Four of these level fins, two on each side, are the top and bottom of the funnel that leads a 37 mm ball into the nose of a toy soccer car; that makes 40,000 a year. Four middle fins of the same outline lie between them and do most of the guiding: the top fins pass 7.5 mm above the ball, and the bottom ones lie well below its widest height. Measure forward from the front face of the nose plate and sideways from the car's centre line. The seated ball's centre is 13.6 mm ahead, and balls arrive from up to 40 mm off centre. The nose is two 2 mm plates, one behind the other: the front one is notched for the fin from 30 mm off centre outward, the rear one from 25 mm, and both end at 40.3 mm. Behind them the hull offers a level landing 11.5 mm deep, with room for a strip from 1 to 39 mm off centre: for the bottom fins it is the underside of the floor, for the top ones the 2 mm edges of four ribs on each side, between 7.5 and 35.5 mm off centre. At these four fins' heights the front wheel reaches up to 2 mm ahead of the nose plate, from 45 mm off centre outward. The fins hit walls first, with a car of 0.54 kg at 1.5 m/s.

The fin goes in from the side, so it is a flat hook of laser-cut 2 mm plywood. A 1.9 mm slot, open toward the centre, takes the front plate and grips it between 25 and 30 mm off centre.

A strip of 9.5 x 38 mm runs behind both plates and lies against the hull's landing. The landing supports the fin when its tip is pushed away from that side.

The inner edge narrows from 40 mm off centre at the tip to 16 mm near the plate. Its nearest corner is 20 mm from the seated ball's centre, so the ball has 1.5 mm free even at its widest.

The fin reaches 15.2 mm ahead and ends in a blunt edge 16 mm long, which meets a wall flat. Its rear edge slants forward, and at 45 mm off centre it passes 1.7 mm ahead of the wheel.

The part in FreeCAD (millimetres):

```python
"""Outer fin. Slides on from the side, over both plates; its strip runs behind them to the middle of the car.

Forward is -x, and the front face of the nose plate is at x = -99.5; y is the distance from the car's centre line.
"""

import FreeCAD as App
import Part
from FreeCAD import Vector

PLY = 2
HALF = PLY / 2
PRESS = 0.1  # slots are this much narrower than what is pushed into them
GAUGE = PLY  # the batch of sheet as measured: the slots that grip a sheet follow it, tabs and seats don't
HULL_HALF = 39
NOSE_X = -99.5
HULL_FRONT = NOSE_X + 2 * PLY
STRIP_END = -86
PLATE_HALF = 40.3
FIN = [(NOSE_X, 16), (-101, 16), (-112, 31.5), (-114.7, 40), (-114.7, 56), (-112.3, 56.5), (NOSE_X, PLATE_HALF)]
FIN_NECK = 30
FIN_GRIP = 25


def grip(middle, width=GAUGE):
    """The two sides of a slot that grips what is pushed into it."""
    return middle - (width - PRESS) / 2, middle + (width - PRESS) / 2


def outline(*points):
    corners = [Vector(x, y, -HALF) for x, y in points]
    face = Part.Face(Part.makePolygon(corners + corners[:1]))
    return face.extrude(Vector(0, 0, 2 * HALF))


def tab(xs, ys):
    return Part.makeBox(xs[1] - xs[0], ys[1] - ys[0], 2 * HALF, Vector(xs[0], ys[0], -HALF))


fin = outline(*FIN).multiFuse([
    tab((NOSE_X, HULL_FRONT), (FIN_GRIP, PLATE_HALF)),
    tab((HULL_FRONT, STRIP_END), (HALF, HULL_HALF)),
    tab((NOSE_X, NOSE_X + HALF), (FIN[0][1], FIN_NECK)),
])
notch = tab(grip(NOSE_X + HALF), (0, FIN_NECK))
fin = fin.cut(notch).removeSplitter()

result = fin
Part.show(result)
```
